- Seals a regulator's inlet stem against the flat face of a 200 bar cylinder valve. It must stay on the stem when the regulator is off the cylinder, and be replaceable by hand.
- Datum: the stem's flange face, 23 mm across.
- From it stands a pilot, 11.6 mm across and 1.8 mm long, with a bead of 12.6 mm whose crest lies 1.0 to 1.2 mm out. Its back slopes at 45° and its tip is 11.9 mm.
- The union nut around it has a 24.3 mm thread bore.
- The valve face must meet the gasket before it meets the pilot.
- Argon or CO2, damp storage, -10 to 50 °C.
- 10,000 a year, plus spares.

Polyamide 6 is soft enough to seal on a flat face under a union nut and springy enough to snap. I mould it as a ring of 22 x 13.5 x 2.5 mm, which stands 0.7 mm proud of the pilot and clears the nut's thread.

A press fit on the pilot would loosen, because damp and heat widen the ring. Instead, two lips reach inward to 12 mm apart, behind the 12.6 mm bead. They are 3 mm wide and 0.6 mm thick, and lie on the flange side. Elsewhere the bore clears the bead by 0.45 mm a side, so the ring can go oval and let the lips pass one after the other.

Pushed hard to one side, the far lip keeps only about 0.2 mm of hold, and damp and heat take part of that. The hold needs a trial with conditioned gaskets. The lips sit on one end face, so the mould needs no slide.

CAD program (CadQuery, mm):

```python
"""Inlet gasket. A thumb snaps its two lips behind the pilot's bead, one after the other: the ring goes oval to let them pass."""

import cadquery as cq

GASKET_D = 22
GASKET_BORE = 13.5
GASKET_T = 2.5
CATCH_D, CATCH_W, CATCH_T = 12, 3, 0.6  # the gasket's lips: 0.6 under the bead, of which damp and heat take 0.1

lips = (
    cq.Workplane("XY")
    .rect(CATCH_W, GASKET_BORE + 1)
    .extrude(CATCH_T)
    .cut(cq.Workplane("XY").circle(CATCH_D / 2).extrude(CATCH_T))
)

result = (
    cq.Workplane("XY")
    .circle(GASKET_D / 2)
    .circle(GASKET_BORE / 2)
    .extrude(GASKET_T)
    .union(lips)
)
```
